Under a machine table, one loom of cables and air hoses has to end in connectors that a fitter can plug from below. This part carries up to eight of them. Each connector has an M16 x 1.5 thread and a 19 mm hexagon on its upper side. The part hangs from two 10 mm hexagon pillars with M5 threads in their lower ends, 62 mm either side of the middle of the cable hole above. Plugging in pushes with up to 100 N. There is room for 160 x 80 mm. Some of the connectors have metal shells and carry 220 V to servo motors; the table is earthed, and the pillars are zinc-plated steel. The air is dry and clean, and 80 are needed a year.

Eight connectors between pillars 124 mm apart call for two rows of four. A 19 mm hexagon is 22 mm over its corners, so a pitch of 26 mm leaves 4 mm between neighbours. The end hexagons clear the pillars by at least 9 mm. That gives a plate of 140 x 60 mm.

Its thickness comes from the threads: 8 mm gives five turns of M16 x 1.5, so the connectors need no nuts. Strength is no issue. With 100 N in the middle, the section through two holes, 28 mm wide, sees about 8 MPa. I therefore choose 6061 aluminium, milled flat and left bare. Anodising would insulate the plate and the connectors' shells from the earthed pillars, and a failed 220 V core could then make them live. Dry, clean air asks for no coating. The holes go straight through, so one set-up does them all. Two 5.5 mm holes take the pillars' screws.

CAD program (build123d, mm):

```python
"""Bulkhead plate. Origin in its top. Eight threads M16 x 1.5 take the plugs and hose unions of one loom"""

from build123d import *

Z = Vector(0, 0, 1)
FOOTED = (Align.CENTER, Align.CENTER, Align.MIN)


def pm(size, about=0):
    return about - size, about + size


def grid(xs, ys, zs):
    """Every point that the given values of x, y and z make."""
    xs, ys, zs = (v if isinstance(v, (tuple, list)) else (v,) for v in (xs, ys, zs))
    return [(x, y, z) for x in xs for y in ys for z in zs]


CLEAR = {3: 3.4, 4: 4.5, 5: 5.5, 6: 6.6, 8: 9, 10: 11, 16: 17.5}
BULKHEAD = (140, 60, 8)
PILLAR_X = pm(62)
BULKHEAD_PORTS = grid([26 * (k - 1.5) for k in range(4)], pm(13), 0)


def facing(at, way, across=None):
    """A place at a point, with its z along way."""
    return Plane(origin=at, x_dir=across, z_dir=way).location


def block(x, y, z, mode=Mode.ADD):
    with Locations((min(x), min(y), min(z))):
        Box(*(max(v) - min(v) for v in (x, y, z)), align=Align.MIN, mode=mode)


def pegs(points, way, d, length, mode=Mode.ADD):
    with Locations(*[facing(p, way) for p in points]):
        Cylinder(d / 2, length, align=FOOTED, mode=mode)


def bores(points, way, d, depth):
    pegs(points, way, d, depth, Mode.SUBTRACT)


length, width, thick = BULKHEAD
with BuildPart() as part:
    block(pm(length / 2), pm(width / 2), (-thick, 0))
    bores(BULKHEAD_PORTS, -Z, 16, thick)
    bores(grid(PILLAR_X, 0, 0), -Z, CLEAR[5], thick)

result = part.part
```
